This is the upper arm of a six-axis robot, between two reducers on parallel axes 810 mm apart. Distances out are from the arm's middle plane. The shoulder reducer's face lies 80 mm out (pilot 160, twelve M10 on 124), the elbow's 70 mm out (pilot 110, ten M8 on 84); each has a 6 mm dowel on its screw circle. Two conduit holders stand 174 mm out, at 135 and 660 mm from the shoulder axis, each on two M6 62 mm apart. The conduit ends in a 44 mm grommet on the elbow axis. An M10 buffer stands 80 mm out, 116 short of that axis. A few degrees past either end of the shoulder's travel, one of the arm's flanks lands on a 50 mm stop, about 100 mm from the shoulder axis at one end and 130 at the other. A 172 mm cover lies 132 out at the shoulder, on two M4 36 mm apart, and an earth wire needs an M4 at the elbow. The gauge key that sets each joint's zero needs a notch 6 mm wide and 3 deep in each hub's rim. The shoulder's drive peaks at 2,450 N m and also has to lift this part. Forty a year.

The shoulder lifts this part in every cycle, so it is aluminium and hollow. Forty a year pay for a pattern and a core box but not for a die, so it is sand-cast in A356, heat-treated to T6 and then milled.

The box is 126 mm deep and 87 wide at mid-length, with 12 mm walls that thicken toward the hubs, so that the metal freezes toward the risers there. At the narrowest section, 110 x 79 mm and taken as a rectangular box, 2,450 N m x 55 mm / 6.2 x 10^6 mm4 gives 22 MPa.

Three openings of 70 x 40 mm in the wall facing the arm's middle hold the core and let its sand out. They lie on the bending axis, where they cost little stiffness. The hubs are 208 and 160 mm wide, and their screws clamp 22 and 16 mm of metal. Pads for conduit holders, cover and buffer are cast on with 3 mm to mill off.

The model, in CadQuery:

```python
"""Link. The origin is on the shoulder axis, in the arm's middle plane; x points to the elbow, and out, to the near side, is -y."""

import math
import cadquery as cq

LINK_LENGTH = 810
STOCK = 3  # on the cut faces of castings
DRAFT = 1.5
LEAD_IN = 0.5
PITCH = {3: 0.5, 4: 0.7, 5: 0.8, 6: 1, 8: 1.25, 10: 1.5, 12: 1.75, 16: 2}
TAP_DRILL = {3: 2.5, 4: 3.3, 5: 4.2, 6: 5, 8: 6.8, 10: 8.5, 12: 10.2, 16: 14}
CLEAR = {3: 3.4, 4: 4.5, 5: 5.5, 6: 6.6, 8: 9, 10: 11, 12: 14, 16: 18}
DOWEL_LENGTH = 12
CLOCKING_HOLE = 6.3
WASHERS = {4: (9, 0.8), 5: (10, 1), 8: (16, 1.6), 10: (20, 2)}  # ISO 7089, 300 HV, captive on the screws of the reducers' outputs
ZERO_NOTCH, ZERO_NOTCH_DEPTH = (10, 6), 3
MAIN_JOINT = dict(carrier=160, out_pcd=124, out_m=10, out_count=12, out_wall=22)
ELBOW_JOINT = dict(carrier=110, out_pcd=84, out_m=8, out_count=10, out_wall=16)
CARRIER_SPIGOT = 5
A2_FACE = 80
A3_FACE = 70
LINK_PARTING, HUB_D, HUB_RECESS = 108, (208, 160), (156, 112)
LINK_ROWS = [(x, -half, half, low, high, 4.5, LINK_PARTING) for x, half, low, high in
             [(-94, 94, 88, 146), (20, 93, 88, 154), (150, 73, 87, 171), (400, 63, 85, 172), (660, 55, 81, 160), (790, 69, 80, 142), (880, 70, 80, 138)]]
LINK_ROOM = [(x, -half, half, low, high, 4.5, LINK_PARTING + 8) for x, half, low, high in
             [(112, 63, 101, 146), (165, 58, 100, 152), (240, 56, 99, 159), (400, 51, 97, 160), (560, 45, 95, 155), (660, 42, 94, 145), (722, 46, 96, 134)]]
LINK_CORE_HOLES, LINK_CORE_HOLE = (200, 410, 620), (70, 40)
CLAMPS_AT = (135, 660)
CLAMP_FACE = 174
CLAMP_WIDTH = 30
CLAMP_SCREWS = 62
HUB_COVER_AT, HUB_COVER_D = 132, 172
BUFFER = dict(d=40, m=10)  # stops its axis a few degrees past its range
A3_BUFFER_RADIUS = 116
GROMMET_HOLE = 44

SIDE = cq.Plane.named("XZ")  # the side view of a link; heights count toward its near side


def section(x, y0, y1, z0, z1, n, mid, slope):
    """The outline across X at x: y0 to y1 wide at height mid, z0 to z1 high. n: 2 an ellipse, 3 full, 6 nearly square. Both halves lean in from mid by slope, the draft."""
    y, half, edges = (y0 + y1) / 2, (y1 - y0) / 2, []
    for high in (z1 - mid, z0 - mid):
        lean = min(slope * abs(high), 0.6 * half)
        turns = [k * math.pi / 400 for k in range(401)]
        rise = [abs(math.sin(t)) ** (2 / n) if 0 < k < 400 else 0 for k, t in enumerate(turns)]
        fine = [cq.Vector(x, y + (half - lean * r) * math.copysign(abs(math.cos(t)) ** (2 / n), math.cos(t)), mid + high * r) for t, r in zip(turns, rise)]
        run = [0]
        for a, b in zip(fine, fine[1:]):
            run.append(run[-1] + (b - a).Length)
        points, i = [fine[0]], 0
        for k in range(1, 12):
            s = run[-1] * k / 12
            while run[i + 1] <= s:
                i += 1
            points.append(fine[i] + (fine[i + 1] - fine[i]) * ((s - run[i]) / (run[i + 1] - run[i])))
        points.append(fine[-1])
        ways = [cq.Vector(0, -lean, way * high).normalized() * (run[-1] / 12) for way in (1, -1)]
        edges.append(cq.Edge.makeSpline(points, tangents=ways, parameters=list(range(13)), scale=False))
    return cq.Wire.assembleEdges(edges)


def rounded(s, depth, how):
    """Rows that close the end s over depth: a barrel about "z" (which narrows at its tip, for draft), or "flat" with an edge of that radius."""
    x, y0, y1, z0, z1, n, mid = s
    y, out = (y0 + y1) / 2, []
    for f in (0.12, 0.2, 0.3, 0.4, 0.5, 0.6, 0.7, 0.8, 0.87, 0.93, 0.97, 0.99, 1):
        fy, fz = {"z": (f, 1 - (1 - f) ** 4 * 1.3), "flat": (1, 1)}[how]
        edge = abs(depth) * (1 - f) * (how == "flat")
        out.append((x + depth * (1 - math.sqrt(1 - f * f)), y + (y0 - y) * fy + edge, y + (y1 - y) * fy - edge, mid + (z0 - mid) * fz + edge, mid + (z1 - mid) * fz - edge, n, mid))
    return out


def even(rows):
    """Rows at even steps, on curves that pass through the given ones and never overshoot them: a loft through uneven sections bulges."""
    steps = [math.hypot(b[0] - a[0], max(abs(v - u) for u, v in zip(a[1:5], b[1:5]))) for a, b in zip(rows, rows[1:])]
    rates = [[(v - u) / h for u, v in zip(a, b)] for a, b, h in zip(rows, rows[1:], steps)]
    slopes = [rates[0], *([2 * p * q / (p + q) if p * q > 0 else 0 for p, q in zip(a, b)] for a, b in zip(rates, rates[1:])), rates[-1]]
    out, count = [], min(max(round(sum(steps) / 15), 20), 40)
    for i in range(count):
        s, k = i * sum(steps) / (count - 1), 0
        while k < len(steps) - 1 and s > steps[k]:
            s, k = s - steps[k], k + 1
        t, h = s / steps[k], steps[k]
        out.append([(1 + 2 * t) * (1 - t) ** 2 * a + t * (1 - t) ** 2 * h * p + t * t * (3 - 2 * t) * b + t * t * (t - 1) * h * q
                    for a, b, p, q in zip(rows[k], rows[k + 1], slopes[k], slopes[k + 1])])
    return out


def body(rows, start, end):
    """A smooth solid along X through rows (x, y0, y1, z0, z1, n, mid), laid in the side view.
    start, end: (depth, "z" or "flat") closes that end inside the first or last x, round or with an edge radius, and the next row lies further in than depth."""
    rows = rounded(rows[0], *start) + rows[1:-1] + rounded(rows[-1], -end[0], end[1])[::-1]
    rows = even(rows)
    near = [(rows[max(k - 1, 0)], rows[min(k + 1, len(rows) - 1)]) for k in range(len(rows))]
    steep = [min(math.hypot(1, max(abs(b[1] - a[1]), abs(b[2] - a[2])) / (b[0] - a[0])), 4) for a, b in near]
    wires = [section(*r, math.tan(math.radians(DRAFT)) * s).moved(cq.Location(SIDE)) for r, s in zip(rows, steep)]
    return cq.Workplane(obj=cq.Solid.makeLoft(wires))


def facing(out, x, height, z=0):
    """The plane through a point of the side view that looks to the near side (out = 1) or to the arm's middle (out = -1)."""
    return cq.Plane((x, -height, z), (1, 0, 0), (0, -out, 0))


def ring(pcd, count, start=0.5):
    turns = [2 * math.pi * (k + start) / count for k in range(count)]
    return [(pcd / 2 * math.cos(t), pcd / 2 * math.sin(t)) for t in turns]


def slab(width, height, depth, radius, plane, taper=0):
    profile = cq.Sketch().rect(width, height).vertices().fillet(radius)
    return cq.Workplane(plane).placeSketch(profile).extrude(depth, taper=taper)


def spin(points, plane, at=((0, 0),)):
    """Revolves a half section, given as (diameter, height), about the plane's normal, at each of the places."""
    solid = cq.Workplane("XZ").polyline([(d / 2, z) for d, z in points]).close().revolve(360, (0, 0), (0, 1)).val()
    return cq.Workplane(plane).pushPoints(at).eachpoint(lambda place: solid.moved(place), True)


def faced(plane, d, above=2 * STOCK):
    """All that stands over a plane, within a circle, is milled off."""
    return cq.Workplane(plane).circle(d / 2).extrude(above)


def drilled(plane, d, depth, at=((0, 0),)):
    return spin([(0, 0), (d, 0), (d, -depth), (0, -depth - 0.3 * d)], plane, at)


def tapped(plane, m, depth, at=((0, 0),)):
    core, end = TAP_DRILL[m], depth + 2 * PITCH[m]
    return spin([(0, 0), (m, 0), (m, -depth), (core, -depth), (core, -end), (0, -end - 0.3 * core)], plane, at)


def seat(plane, d, depth):
    return spin([(0, 0), (d + 2 * LEAD_IN, 0), (d, -LEAD_IN), (d, -depth), (0, -depth)], plane)


def carrier_seat(joint, x, face, spot):
    """Pilot, dowel and bolt ring for a carrier; the heads' faces are sunk from so far behind them."""
    bolts, stack = ring(joint["out_pcd"], joint["out_count"]), facing(-1, x, face)
    cuts = [seat(facing(-1, x, face - CARRIER_SPIGOT), joint["carrier"], CARRIER_SPIGOT),
            drilled(stack, CLEAR[joint["out_m"]], joint["out_wall"] + spot, bolts),
            drilled(stack, CLOCKING_HOLE, DOWEL_LENGTH / 2 + 1, [(joint["out_pcd"] / 2, 0)])]
    if spot:
        heads = cq.Workplane(facing(1, x, face + joint["out_wall"])).pushPoints(bolts)
        cuts.append(heads.circle(WASHERS[joint["out_m"]][0] / 2 + 1).extrude(spot))
    return cuts


A3_RECESS = A3_FACE + ELBOW_JOINT["out_wall"]
LINK_BUFFER = facing(-1, LINK_LENGTH - A3_BUFFER_RADIUS, A3_FACE + 10)
HUB_COVER_SEAT = facing(1, 0, HUB_COVER_AT)

# The casting's outside
skin = body(LINK_ROWS, start=(LINK_ROWS[0][2], "z"), end=(LINK_ROWS[-1][2], "z"))
for x, face, d, recess in zip((0, LINK_LENGTH), (A2_FACE, A3_FACE), HUB_D, HUB_RECESS):
    inner, floor = face - CARRIER_SPIGOT - STOCK, LINK_PARTING + 2
    hub = cq.Plane((x, 0, 0), (0, 0, 1), (0, -1, 0))
    skin = skin.union(spin([(0, inner), (d - 2, inner), (d, LINK_PARTING - 1), (d, LINK_PARTING + 1), (d - 1, LINK_PARTING + 8), (d - 8, LINK_PARTING + 12), (0, LINK_PARTING + 12)], hub))
    skin = skin.cut(spin([(0, floor), (recess - 8, floor), (recess - 2, floor + 4), (recess + 4, 190), (0, 190)], hub))
skin = skin.union(spin([(0, A2_FACE), (58, A2_FACE), (52, HUB_COVER_AT + STOCK), (0, HUB_COVER_AT + STOCK)], SIDE))  # boss for the hub cover
skin = skin.union(spin([(0, -12), (BUFFER["d"] + 4, -12), (BUFFER["d"] + 2, STOCK), (0, STOCK)], LINK_BUFFER))
for x in CLAMPS_AT:
    skin = skin.union(slab(CLAMP_WIDTH + 4, CLAMP_SCREWS + 20, CLAMP_FACE + STOCK - 130, 8, facing(1, x, 130), DRAFT))

# The room inside, with three core holes in the wall that faces the arm's middle
room = body(LINK_ROOM, start=(10, "flat"), end=(10, "flat"))
for x in LINK_CORE_HOLES:
    room = room.union(slab(*LINK_CORE_HOLE, LINK_PARTING - 50, 16, facing(-1, x, LINK_PARTING), DRAFT))

# Machining
A2_RIM, A3_RIM = A2_FACE - CARRIER_SPIGOT, A3_FACE - CARRIER_SPIGOT
LINK_CUTS = [
    faced(facing(-1, 0, A2_RIM), HUB_D[0] + 10),
    faced(facing(-1, LINK_LENGTH, A3_RIM), HUB_D[1] + 10),
    faced(HUB_COVER_SEAT, HUB_COVER_D + 1, above=40),
    tapped(HUB_COVER_SEAT, 4, 12, ring(36, 2)),
    *carrier_seat(MAIN_JOINT, 0, A2_FACE, 14),
    *carrier_seat(ELBOW_JOINT, LINK_LENGTH, A3_FACE, 0),
    faced(facing(1, LINK_LENGTH, A3_RECESS), HUB_RECESS[1] - 4, above=30),
    seat(facing(1, LINK_LENGTH, A3_RECESS), GROMMET_HOLE, ELBOW_JOINT["out_wall"] + 1),
    tapped(facing(1, LINK_LENGTH + 29, A3_RECESS), 4, 7),
    faced(LINK_BUFFER, BUFFER["d"] + 10),
    tapped(LINK_BUFFER, BUFFER["m"], 20),
    # mastering notches in the rims
    slab(ZERO_NOTCH[1], ZERO_NOTCH[0], ZERO_NOTCH_DEPTH, 2.1, facing(-1, 0, A2_RIM + ZERO_NOTCH_DEPTH, -(HUB_D[0] / 2 - 5 + ZERO_NOTCH[0] / 2))),
    slab(*ZERO_NOTCH, ZERO_NOTCH_DEPTH, 2.1, facing(-1, LINK_LENGTH + HUB_D[1] / 2 - 5 + ZERO_NOTCH[0] / 2, A3_RIM + ZERO_NOTCH_DEPTH)),
    *[slab(50, 100, 2 * STOCK, 10, facing(1, x, CLAMP_FACE)) for x in CLAMPS_AT],
    *[tapped(facing(1, x, CLAMP_FACE), 6, 11, [(0, CLAMP_SCREWS / 2), (0, -CLAMP_SCREWS / 2)]) for x in CLAMPS_AT],
    drilled(facing(1, 0, CLAMP_FACE), 7, 30, [(x, 0) for x in LINK_CORE_HOLES]),  # to hold it on the router
]
cuts = cq.Workplane()
for cut in LINK_CUTS:
    cuts = cuts.add(cut)

link = skin.cut(room).cut(cuts)

result = link
```
